Housing for the beating rubber tube of a pool cleaner, which slides into the body as a cassette. Distances run from the body's seat toward the inlet.

- Body: seat bore 54.6 mm; beyond it the bore is 58 mm, widening 0.034 mm per mm. A vent opens from 11 mm on, and an O-ring 53 × 3 must seal short of it.
- Nut: a 49.4 mm spigot enters 3 mm at the seat end; its 52.4 mm flange lies on the end face.
- Rubber tube: its inlet hangs in a groove 2.2 mm wide, floor 34.8 mm, from 145.8 to 148 mm. It is 38.2 mm across just inside that, and up to 39.4 mm from 51 to 119 mm.
- Retaining clip: plate from 134.5 to 137 mm, bore 42.6, two opposite notches 8.8 wide out to 46.2 mm; it locks by a 28-degree turn. Its collar, of the same bore, goes on to 147 mm, with slots 3.3 mm high right under the plate for what locks there.
- Load: up to 0.5 bar of suction inside, which pushes it toward the seat with about 100 N.
- Shaded, chlorinated water; 40,000 a year.

A moulded ABS tube suits this: shaded, lightly loaded, and with many features on its outside. A split cavity forms those, and one long core forms the bore, which widens from 38.4 mm behind the nose to 49.8 mm at the nut.

At the inlet a 34 mm rim stands in the rubber's groove and squeezes it by 0.4 mm a side. Most of the wall is 2.2 mm.

The seat end thickens to a 57.2 mm collar with the O-ring groove, 53 mm at its floor and 4 mm wide, centred 6.5 mm from the seat. The body bore there leaves 2.6 mm for the 3 mm cord, a squeeze of 13%. The end face bears on the seat.

Two lugs, 8 mm wide and 2.5 mm thick, pass the clip's notches and lock under its plate with 0.2 mm of play. A bead of 45.6 mm stops the plate on its other side.

CAD program (CadQuery, mm):

```python
"""Sleeve. z runs along it from the inlet to the body's seat, which is at z = 167; a distance from the seat is 167 - z."""

import math
import cadquery as cq

DRAFT = math.tan(math.radians(0.6))
BODY_STEP = (31.5, 167)
NOSE_Z, NOSE_R, NOSE_BORE_R, SLEEVE_BEAD_Z, SLEEVE_BEAD_R = 19, 21.1, 19.2, 32.5, 22.8
NOSE_RIM_R, NOSE_RIM_T = 17, 2.2  # the rim that stands in the groove of the rubber tube
LUG_W = 8
LUG_T = 2.5
LUG_PLAY = 0.2
SLEEVE_R, SLEEVE_CONE_Z, SLEEVE_WALL, COLLAR_R, COLLAR_Z = 26, 60, 2, 28.6, 153
ORING_BORE = 53
ORING_Z = 160.5
ORING_GROOVE_W = 4
SLEEVE_MOUTH_R = 24.9
CLIP_PLATE_T = 2.5
ORING_ROOT_R = ORING_BORE / 2


def turned(points):
    """A solid of revolution about z through (radius, z) points."""
    return cq.Workplane("XZ").polyline(points).close().revolve(360, (0, 0), (0, 1))


def sleeve_bore():
    behind = NOSE_Z + NOSE_RIM_T
    return [(NOSE_RIM_R, NOSE_Z + 0.3), (NOSE_RIM_R + 0.05, behind - 0.4), (NOSE_RIM_R + 0.45, behind), (NOSE_BORE_R, behind),
            (NOSE_BORE_R + 0.2, SLEEVE_BEAD_Z + 4), (SLEEVE_MOUTH_R - (BODY_STEP[1] - SLEEVE_CONE_Z) * DRAFT, SLEEVE_CONE_Z),
            (SLEEVE_MOUTH_R, BODY_STEP[1])]


def make_sleeve():
    top, low, high = BODY_STEP[1], ORING_Z - ORING_GROOVE_W / 2, ORING_Z + ORING_GROOVE_W / 2
    lug_top = SLEEVE_BEAD_Z - CLIP_PLATE_T - LUG_PLAY
    # two bayonet lugs, by which the retaining clip draws the cassette out
    lugs = turned([(NOSE_R - 0.5, lug_top - LUG_T), (SLEEVE_BEAD_R, lug_top - LUG_T + 0.4), (SLEEVE_BEAD_R, lug_top - 0.04),
                   (NOSE_R - 0.5, lug_top)])
    lugs = lugs.intersect(cq.Workplane("XY").box(3 * NOSE_R, LUG_W, 2 * SLEEVE_BEAD_Z))
    sleeve = turned([(NOSE_RIM_R + 0.3, NOSE_Z), (NOSE_R - 0.4, NOSE_Z), (NOSE_R, NOSE_Z + 0.8), (NOSE_R, SLEEVE_BEAD_Z),
                     (SLEEVE_BEAD_R, SLEEVE_BEAD_Z), (SLEEVE_BEAD_R, SLEEVE_BEAD_Z + 2), (NOSE_R + 0.5, SLEEVE_BEAD_Z + 4), (SLEEVE_R, SLEEVE_CONE_Z),
                     (SLEEVE_MOUTH_R + SLEEVE_WALL, COLLAR_Z), (COLLAR_R, COLLAR_Z + 2), (COLLAR_R, low), (ORING_ROOT_R, low + 0.1),
                     (ORING_ROOT_R, high - 0.1), (COLLAR_R, high), (COLLAR_R, top - 0.5), (COLLAR_R - 0.5, top), *sleeve_bore()[::-1]])
    # the corners at the root of the O-ring groove
    sleeve = sleeve.edges("%CIRCLE").filter(lambda e: abs(e.radius() - ORING_ROOT_R) < 1e-4).fillet(0.5)
    return sleeve.union(lugs)


result = make_sleeve()
```
